An air shower pushes 320 m³/h through a HEPA filter in each of its two cabinets, and the upright wall that the filter seals against must let no air round it; 400 are needed a year. Measured from the filter's centre, side sheets stand at ±391.2 mm, with a deck 500 mm below and a lid 500 mm above; the filter is 610 mm square with a 20 mm frame, and its gasket, 15 mm wide on a centre line at ±295 mm, is squeezed from 6 to 4.2 mm by four clamps at ±330 mm across and ±190 mm up. A loaded filter drops 310 Pa and is pushed off its seat towards the clamps, two upright ribs back the gasket's side runs, and the space behind the wall is closed to a powder gun.

An even squeeze on the gasket matters most here, so the wall is 2 mm thick where 1.2 mm would carry the air pressure; that makes it (2 / 1.2)³ = 4.6 times as stiff. All four edges have 20 mm flanges for welding to the side sheets, deck and lid. They turn away from the filter, so its side of the wall stays one flat face. Spot welds don't seal, and each corner relief is a notch 4 mm square, so silicone must close all four seams and the corners after powder coating.

The opening is 570 mm square, the same as the inside of the filter's frame. It blocks none of the filter's face and still leaves 2.5 mm of metal inside the gasket. Air passes at 0.0889 / 0.325 = 0.27 m/s.

A loaded filter adds 310 × 0.331 = 103 N to the gasket's push on the clamps. Their studs are welded on, so the sheet has no holes there that could leak.

It is laser cut and folded from galvanised DX51D, since powder won't cover the rear reliably.

The model, in FreeCAD:

```python
"""Filter wall, modelled lying flat: x runs across and y up from the filter's centre; the gasket's face is z = 0, and the flanges point to +z, away from the filter."""

import math
import FreeCAD as App
import Part
from FreeCAD import Vector

T = 1.2
T2 = 2
CORNER_GAP = 0.2
CORNER_R = 2  # of cut outlines and windows
OPENING_Y = 390
NOZZLE_PANEL_Z = (680, 1680)
DECK_Z, LID_Z = NOZZLE_PANEL_Z
PLENUM_Y = OPENING_Y + T
PLENUM_FLANGE = 20
HEPA_W = 610
HEPA_RIM = 20
HEPA_OPEN = HEPA_W - 2 * HEPA_RIM


def strip(across, along, t):
    """Floor of folded sheet with a bend up at x = -across and x = across, from y = -along to along; inside radius: one thickness."""
    bend = 2 * t
    x = across - bend  # where the bends start

    def corner(side, radius):
        d = radius * math.sqrt(0.5)
        return Part.Arc(
            Vector(side * (x + radius), -along, bend),
            Vector(side * (x + d), -along, bend - d),
            Vector(side * x, -along, bend - radius),
        ).toShape()

    def line(x1, z1, x2, z2):
        return Part.makeLine(Vector(x1, -along, z1), Vector(x2, -along, z2))

    section = Part.Wire([
        corner(-1, bend),
        line(-x, 0, x, 0),
        corner(1, bend),
        line(across, bend, across - t, bend),
        corner(1, t),
        line(x, t, -x, t),
        corner(-1, t),
        line(t - across, bend, -across, bend),
    ])
    return Part.Face(section).extrude(Vector(0, 2 * along, 0))


def pan(length, width, height, t, gap=CORNER_GAP):
    """A tray on z = 0 with four flanges folded up and relieved corners; inside radius: one thickness."""
    bend = 2 * t
    parts = []
    for angle, across, along in ((0, length / 2, width / 2), (90, width / 2, length / 2)):
        run = along - t - gap
        side = [strip(across, along - bend, t)]
        for x in (across - t, -across):  # the flanges run on into the corners
            side.append(Part.makeBox(t, 2 * run, height - bend, Vector(x, -run, bend)))
        parts += [s.rotated(Vector(0, 0, 0), Vector(0, 0, 1), angle) for s in side]
    return parts[0].multiFuse(parts[1:]).removeSplitter()


wall = pan(2 * PLENUM_Y, LID_Z - DECK_Z, PLENUM_FLANGE, T2)

window = Part.makeBox(HEPA_OPEN, HEPA_OPEN, T2, Vector(-HEPA_OPEN / 2, -HEPA_OPEN / 2, 0))
uprights = [e for e in window.Edges if e.BoundBox.ZLength > T2 / 2]
window = window.makeFillet(CORNER_R, uprights)

result = wall.cut(window)
Part.show(result)
```
